Each end of a cast aluminium body is closed by a cast cover held by only four M4 screws. The joint between them must keep out water jets.

- A groove in the body's flat rim, 3 mm wide and 2 mm deep, receives the seal. The cover's face closes flat on the rim.
- Corners of the groove's middle line, from a point on the rim's upright centre line, 2.7 mm above its lower edge, x across and y up, in mm: (±77.9, 0.2), (±88.8, 12.0), (±88.8, 203.1), (±83.9, 208.4), each rounded by 4 mm.
- The screws lie inside the loop and have their own seals.
- Covers come off for service and go back on the same seal.
- -15 to +50 °C, outdoors.
- Two per machine, so 4,000 a year.

The loop is about 750 mm long, so each screw must close nearly 190 mm of it. That calls for a soft seal. Closed-cell sponge at roughly 0.1 MPa needs 750 × 3 × 0.1 = 225 N, under 60 N a screw. Solid rubber squeezed as far would need many times that and bow the cover.

I take 3 mm sheet. In the 2 mm groove it is squeezed by a third, and the metal faces meet, so the screws can't overdo it. The strip is 3 mm wide and fills the groove from side to side, which keeps it in place while the cover is off.

A single closed ring has no glued joint to leak. It is cut flat on a steel-rule die to the groove's own outline, about 181 × 211 mm outside.

CAD program (build123d, mm):

```python
"""Cover gasket."""

import math
from build123d import *

FOAM_T = 3
BODY_X = 89
BODY_Z0 = 76
BODY_Z1 = 268
BODY_CHAMFER = (11, 5)  # lower, upper
RIM_LEAN = 23
RIM_GROOVE_IN, RIM_GROOVE_W = 0.2, 3  # its middle from the flank, and its width
Z = Vector(0, 0, 1)


def cos(degrees):
    return math.cos(math.radians(degrees))


def outline(points):
    """A sketch through corners (x, y), or (x, y, radius) where a corner is rounded."""
    with BuildSketch() as sketch:
        corners = [p[:2] for p in points]
        clockwise = sum(a[0] * b[1] - a[1] * b[0] for a, b in zip(corners, corners[1:] + corners[:1])) < 0
        Polygon(*(corners[::-1] if clockwise else corners), align=None)
        for x, y, radius in (p for p in points if len(p) > 2):
            fillet(sketch.vertices().sort_by_distance((x, y, 0))[0], radius)
    return sketch.sketch


def body_outline(inset):
    """The body's section in x and z."""
    x, z0, z1 = BODY_X - inset, BODY_Z0 + inset, BODY_Z1 - inset
    low, high = (max(c - 0.6 * inset, 2.5) for c in BODY_CHAMFER)
    right = [(x - low, z0), (x, z0 + low), (x, z1 - high), (x - high, z1)]
    return right + [(-a, b) for a, b in right[::-1]]


def rim_outline(inset):
    """The body's section as it lies on a rim."""
    return [(x, (z - BODY_Z0) / cos(RIM_LEAN)) for x, z in body_outline(inset)]


def groove_line():
    """The middle of the gasket's groove on a rim; it runs outside the screws."""
    return outline([(*p, 4) for p in rim_outline(RIM_GROOVE_IN)])


def cover_gasket_blank():
    with BuildSketch() as blank:
        add(offset(groove_line(), RIM_GROOVE_W / 2, mode=Mode.PRIVATE))
        add(offset(groove_line(), -RIM_GROOVE_W / 2, mode=Mode.PRIVATE), mode=Mode.SUBTRACT)
    return blank.sketch


sketch = cover_gasket_blank()
thickness = FOAM_T

with BuildPart() as piece:
    extrude(sketch, thickness, dir=Z)

result = piece.part
```
